Design the clamp that grips a ten-core flat cable on a lift, once at the fixed end and once at the moving end, so that the loop between them can roll without pulling on the plugs. The cable is 12.3 mm wide and 0.9 mm thick, with a soft ribbed jacket that must not be cut. Each clamp lies on a flat metal face, with the cable between, and is drawn down by two M3 screws 19 mm apart, centred on the cable, with 7 mm washers. With 120 lifts a year, 240 are needed.

The grip has to come from a set squeeze and not from how hard someone turns the screws. A groove 0.7 mm deep does that: the plate closes on the metal face and leaves the 0.9 mm cable pressed by 0.2 mm. The groove's depth is therefore the one size held closely, to 0.05 mm. It is 13.2 mm wide, so the cable drops in with a little room at each side.

Acetal is smooth and softer than metal, which spares the jacket, and it mills cleanly from sheet; 240 a year don't pay for a mould. The plate is 27 × 10 × 4 mm, which keeps the washers wholly on it. Between groove and screw holes 1.2 mm of wall remains, so the screws never touch the cable. The corners are rounded to 2 mm.

The groove's roof is rounded to 0.5 mm at each long side, where the pressed cable comes out and flexes as the lift moves; a sharp edge there can cut the jacket. Of the plate's 10 mm, 9 mm of full squeeze remains.

CAD program (OpenSCAD, mm):

```openscad
// Ribbon clamp.

$fn = 96;
eps = 0.01;

CLEAR = 3.4;  // clearance hole of an M3 screw

CLAMP_L = 27;
CLAMP_W = 10;
CLAMP_T = 4;
CLAMP_PITCH = 19;
CLAMP_GROOVE = [13.2, 0.7];  // the groove squeezes the cable
CLAMP_ROUND = 0.5;  // radius of the groove's roof where the cable comes out, to spare its jacket
CORNER_R = 2;


module rounded_rectangle(size, r) {
    offset(r = r) offset(delta = -r) square(size, center = true);
}


// the groove from the side: all that lies under its roof and the roof's rounded ends
module groove_profile() {
    difference() {
        translate([-CLAMP_W / 2 - CLAMP_ROUND, -eps])
            square([CLAMP_W + 2 * CLAMP_ROUND, CLAMP_GROOVE[1] + CLAMP_ROUND + eps]);
        translate([0, CLAMP_GROOVE[1] + CLAMP_T / 2])
            rounded_rectangle([CLAMP_W, CLAMP_T], CLAMP_ROUND);
    }
}


difference() {
    linear_extrude(CLAMP_T)
        rounded_rectangle([CLAMP_L, CLAMP_W], CORNER_R);

    rotate([90, 0, 90])
        linear_extrude(CLAMP_GROOVE[0], center = true)
            groove_profile();

    // clamp screws
    for (x = [-CLAMP_PITCH / 2, CLAMP_PITCH / 2])
        translate([x, 0, -eps])
            cylinder(d = CLEAR, h = CLAMP_T + 2 * eps);
}
```
